A green light wraps each corner of a mobile robot's plastic hull, so that people see it coming. This part brings the light through the wall.

- The wall is 3 mm thick and leans 3 degrees. At the light's height its outside is a straight run that passes into a corner of 83 mm radius.
- From the point where they meet, the slot runs 35 mm along the straight one way, and 75 degrees round the corner and 7 mm beyond it the other way. It is 13 mm high.
- Behind it goes a flexible strip with nine evenly spaced LEDs, 13.6 mm apart, each 6 mm wide and 3 mm high.
- The part enters from inside, must not be pushed out or in by a knock, and closes the slot's ends.
- Left and right corners should take the same part.
- 800 pieces a year.

Seen from above, the whole shape is one outline, so it can be cut by laser from 12 mm acrylic sheet without a mould. The outline is the same from both faces: turned over, it fits the opposite corner.

The lens follows the wall for 25 mm of straight and 72 degrees of corner and stands 1.5 mm proud. At both ends thinner ears run on behind the wall, for 18 mm on the straight and 17 mm round the corner. They cover the slot's ends and stop the lens from passing outward. At mid-height they stay at least 0.3 mm off the wall, because a 3 degree lean shifts it by that much over half the height.

Nine half-round pockets of 3.5 mm radius in the back take the LEDs. The front is left plain, which lets the light fan out to both sides. A rounded bulge opposite each LED does the reverse: with a radius of 4 mm and its crown 10 mm in front of the LED's base, it gathers the light into a nearly parallel beam, and someone straight ahead of the robot stands 15 degrees off the nearest one.

The lens is cemented to the slot's sill, and the 1 mm left above takes up the thickness tolerance of extruded sheet, 5% or 0.6 mm. Cast sheet may be 1.6 mm too thick, so it has to be measured first and used only up to 12.9 mm.

CAD program (FreeCAD, mm):

```python
"""Light lens, as it sits in the front left corner.

The origin is the robot's middle, at the lens's mid-height; -y is forward and z is up.
The wall's straight run meets the corner at x = 179.6, y = -300.7.
"""

import math
import FreeCAD as App
import Part
from FreeCAD import Vector


def sin(angle):
    return math.sin(math.radians(angle))


def cos(angle):
    return math.cos(math.radians(angle))


def tan(angle):
    return math.tan(math.radians(angle))


BASE_Z, BASE_T = 24, 8
BASE_TOP = BASE_Z + BASE_T
SHELL_NOSE = 345
SHELL_HALF = 243
WALL = 3
DRAFT = 3
NOSE_R, CORNER_R, FACET = 160, 85, 15
NOSE_Y = NOSE_R - SHELL_NOSE
CORNER_X = SHELL_HALF - CORNER_R
CORNER_Y = NOSE_Y - (NOSE_R - CORNER_R - CORNER_X * sin(FACET)) / cos(FACET)
LIGHT_Z = 65
LIGHT_H = 12
LENS_RUN, LENS_SWEEP, LENS_PROUD, LENS_BACK, LED_COUNT, LED_R = 25, 72, 1.5, 6, 9, 3


def on_corner(angle, out=0, z=0):
    return Vector(CORNER_X + (CORNER_R + out) * sin(angle), CORNER_Y - (CORNER_R + out) * cos(angle), z)


def lean(z):
    """How far the drafted wall stands out from its foot at that height."""
    return (BASE_TOP - z) * tan(DRAFT)


def light_line(out, beyond=0):
    """Three points of the light's arc and the end of its straight run, out from the wall's face."""
    out += lean(LIGHT_Z)
    back = Vector(cos(FACET), sin(FACET), 0) * (LENS_RUN + beyond)
    angles = (FACET, 50, FACET + LENS_SWEEP + math.degrees(beyond / CORNER_R))
    arc = [on_corner(angle, out, -LIGHT_H / 2) for angle in angles]
    return [arc[0] - back, *arc]


def light_band(inner, outer, beyond=0):
    a, b = light_line(inner, beyond), light_line(outer, beyond)
    outline = Part.Wire([
        Part.makeLine(a[1], a[0]),
        Part.makeLine(a[0], b[0]),
        Part.makeLine(b[0], b[1]),
        Part.Arc(*b[1:]).toShape(),
        Part.makeLine(b[3], a[3]),
        Part.Arc(a[3], a[2], a[1]).toShape(),
    ])
    return Part.Face(outline).extrude(Vector(0, 0, LIGHT_H))


def led_spots(out):
    start, *arc = light_line(out)
    line = Part.Wire([Part.makeLine(start, arc[0]), Part.Arc(*arc).toShape()])
    # every other point is the middle of an LED's share of the line
    return line.discretize(Number=2 * LED_COUNT + 1)[1::2]


flange = light_band(-LENS_BACK, -WALL - 0.3, beyond=18)
lens = flange.fuse(light_band(-WALL - 0.3, LENS_PROUD)).removeSplitter()
for spot in led_spots(-LENS_BACK):
    lens = lens.cut(Part.makeCylinder(LED_R + 0.5, LIGHT_H, spot))

result = lens
Part.show(result)
```
